A valve's controller sits in an extruded aluminium case on top of its actuator, and this base lets the whole controller be fixed, and lifted off for service, from outside. From the shaft axis, in mm, the actuator's flat top has two 5 dowels, 8 high, at (4.6, -37.3) and (-45, 47.5), and two M5 cap screws, sunk below the surface, at (-62, ±44); through the base rise a motor 42 square at (-48, 0), an air valve 16 x 34 at (26, 0) and a sensor with a 10 hexagon at (11, 0). The case, 110 wide, has five M3 screw ports at (-74, ±49.5), (-4, ±46.5) and (42.5, 0); its back wall behind x -83 and two tabs, 15 wide, at (19.6, ±36.2) on its slanted sides hang 10 below its lower edge to the actuator. It stays below 60 °C, bears the pull of plugs, and is needed 400 times a year.

The base fills the 10 mm between the case's edge and the actuator, so its own edge stays open to a hex key. That is where the controller is locked: two M4 set screws at mid-height press on the dowels. Dowel holes of 5.2 mm let it drop on easily, and with 7.5 mm from edge to dowel centre a 5 mm long set screw ends flush.

It is milled from 6061-T6 plate. At 10 mm the metal leaves 3 mm above and below the M4 threads and uses the dowels' full height.

Two windows let the tall parts through. One is 46 mm square, 2 mm clear of the motor on each side. The other, 32 x 37 mm, takes air valve and sensor together with about 1.5 mm to spare. Two 5.5 mm holes let a long 4 mm hex key down to the actuator's M5 screws.

Five M3 screws, countersunk from below so that the base sits flat, hold the case. Notches 15.6 mm wide clear its tabs by 0.3 mm a side.

The part in FreeCAD (millimetres):

```python
"""Controller base."""

import FreeCAD as App
import Part
from FreeCAD import Vector
import math

FLANK_ANGLE = 56
FLANK_OUT = 41


def flank(y, r):
    """The circle that touches the actuator's slanted flank."""
    angle = math.radians(FLANK_ANGLE)
    return (FLANK_OUT - r - abs(y) * math.sin(angle)) / math.cos(angle), y, r


def both_sides(half):
    return half + [(x, -y, *rest) for x, y, *rest in reversed(half)]


Z = Vector(0, 0, 1)
CASE = both_sides([(-68, -31, 24), flank(-20, 35), flank(-10, 14)])
BASE_H = 10
ADAPTER_SCREWS = both_sides([(-62, -44)])
DOWEL_D = 5
DOWEL_IN = 7.5
MODULE = 0.8
SECTOR_TEETH = 96
PINION_TEETH = 24
MOTOR_X = -MODULE * (SECTOR_TEETH + PINION_TEETH) / 2
MOTOR_ROOM = 46
SOLENOID_X = 26
TAB_W = 15
TAB_AT = -4
BACK_TAB_X = -83
CASE_SCREWS = [*both_sides([(-74, -49.5), (-4, -46.5)]), (42.5, 0)]
FLANKS = [App.Placement(Vector(), App.Rotation(Z, angle)) for angle in (-FLANK_ANGLE, FLANK_ANGLE)]
LOCKS = [  # set screws on two dowels hold the controller
    FLANKS[0] * App.Placement(Vector(FLANK_OUT, -17, 0), App.Rotation()),
    App.Placement(Vector(-45, 55, 0), App.Rotation(Z, 90)),
]
DOWELS = [at.multVec(Vector(-DOWEL_IN, 0, 0)) for at in LOCKS]
TABS = [
    at * App.Placement(Vector(FLANK_OUT, side * TAB_AT, 0), App.Rotation())
    for at, side in zip(FLANKS, (1, -1))
]
CLEAR = {3: 3.4, 4: 4.5, 5: 5.5, 6: 6.6, 8: 9}


def belt(circles):
    """The face inside a belt that runs anticlockwise round the circles."""
    outs = []
    for (x0, y0, r0), (x1, y1, r1) in zip(circles, circles[1:] + circles[:1]):
        angle = math.atan2(y1 - y0, x1 - x0) - math.acos((r0 - r1) / math.hypot(x1 - x0, y1 - y0))
        outs.append(Vector(math.cos(angle), math.sin(angle), 0))
    arcs = []
    for (x, y, r), before, after in zip(circles, outs[-1:] + outs[:-1], outs):
        centre = Vector(x, y, 0)
        middle = (before + after).normalize()
        arcs.append(Part.Arc(centre + before * r, centre + middle * r, centre + after * r).toShape())
    edges = []
    for i, (x, y, r) in enumerate(circles):
        x1, y1, r1 = circles[(i + 1) % len(circles)]
        start = Vector(x, y, 0) + outs[i] * r
        end = Vector(x1, y1, 0) + outs[i] * r1
        edges += [arcs[i], Part.LineSegment(start, end).toShape()]
    return Part.Face(Part.Wire(edges))


def room(length, width, r, at):
    """A block with rounded corners, as high as the base and centred on a placement."""
    block = Part.makeBox(length, width, BASE_H, Vector(-length / 2, -width / 2, 0))
    corners = [e for e in block.Edges if e.BoundBox.ZLength > BASE_H / 2]
    return block.makeFillet(r, corners).transformed(at.toMatrix())


def bores(places, d):
    """Holes through the base."""
    return [Part.makeCylinder(d / 2, BASE_H, at) for at in places]


base = belt(CASE).extrude(Vector(0, 0, BASE_H))
base = base.cut(Part.makeBox(20, 120, BASE_H, Vector(BACK_TAB_X + 0.3 - 20, -60, 0)))

rooms = [room(12, TAB_W + 0.6, 3.25, at) for at in TABS]
rooms.append(room(MOTOR_ROOM, MOTOR_ROOM, 7, App.Placement(Vector(MOTOR_X, 0, 0), App.Rotation())))
rooms.append(room(32, 37, 4, App.Placement(Vector(SOLENOID_X - 6.5, 0, 0), App.Rotation())))
for pocket in rooms:
    base = base.cut(pocket)

holes = bores(DOWELS, DOWEL_D + 0.2) + bores([Vector(x, y, 0) for x, y in ADAPTER_SCREWS], CLEAR[5])
for at in LOCKS:
    start = at.multVec(Vector(-DOWEL_IN, 0, BASE_H / 2))
    outward = at.Rotation.multVec(Vector(1, 0, 0))
    holes.append(Part.makeCylinder(4 / 2, DOWEL_IN, start, outward))
for x, y in CASE_SCREWS:
    at = Vector(x, y, 0)
    sink = Part.makeCone(3.5, 0, 3.5, at)
    holes.append(Part.makeCylinder(CLEAR[3] / 2, BASE_H, at).fuse(sink))
for hole in holes:
    base = base.cut(hole)

result = base.removeSplitter()
Part.show(result)
```
